- Function: the axle on which a drone's folding arm swings by up to 111°, by hand, a few times a day.
- Datum: the middle of the hinge, along the axle.
- Fixed side: a cast aluminium clevis. Its two ears lie between 21 and 27.5 mm to each side, with holes reamed to 10.0 mm.
- Moving side: two polymer bushes with 10.04 mm bores, each 7 mm long and centred 17.5 mm to each side.
- Load: 1.4 kN on one bush, square to the axle, at full rotor thrust.
- It must not work loose through vibration, and must come out with hand tools for a change of arm.
- Rain, pesticide and daily washing; no greasing.
- 120,000 a year.

The axle must run smoothly in dry bushes and stay put under vibration. I make it a headed pin in 304 stainless, which stands the washing. Its shank is 9.96 mm, 0.08 mm smaller than the bushes.

The load passes from bush to ear over 6.8 mm, so it bends the pin by 1.4 kN × 6.8 mm = 9.5 N m. On a 10 mm shank that is about 98 MPa, which annealed 304 carries.

The clevis is 55 mm wide. The shank ends 0.3 mm short of its far face and steps down to an M8 thread, so a washer and lock nut bear on the ear and not on the shoulder. The thread reaches 14 mm past the ear, enough for both. The nut is run down only until the washer touches the ear, and its locking ring holds it there: tightened hard, it would draw the ears onto the ends of the bushes and stiffen the arm.

The head is 16 mm across and 6 mm high, with a 5 mm hexagon socket. Heading forms head and steps from wire with little waste.

The model, in CadQuery:

```python
"""Hinge pin."""

import math
import cadquery as cq

PIN_D = 10
FORK_OUT = 27.5


def turned(profile):
    """A half section (radius, z), revolved about z."""
    return cq.Workplane("XZ").polyline(profile).close().revolve(360, (0, 0, 0), (0, 1, 0))


def hinge_pin_profile(thread_d=8):
    """z = 0 is under the head, 27.5 mm from the middle of the hinge. The shank has 0.08 mm of play in the bushes."""
    r, shank, tip = PIN_D / 2 - 0.02, 0.3 - 2 * FORK_OUT, -2 * FORK_OUT - 14
    return [(0, tip), (thread_d / 2 - 0.6, tip), (thread_d / 2, tip + 1), (thread_d / 2, shank),
            (r - 0.4, shank), (r, shank + 0.8), (r, 0), (8, 0), (8, 5), (7, 6), (0, 6)]


def hex_socket(across_flats, top, depth):
    return cq.Workplane("XY", origin=(0, 0, top)).polygon(6, 2 * across_flats / math.sqrt(3)).extrude(-depth)


pin = turned(hinge_pin_profile()).cut(hex_socket(5, 6, 3.5))

result = pin
```
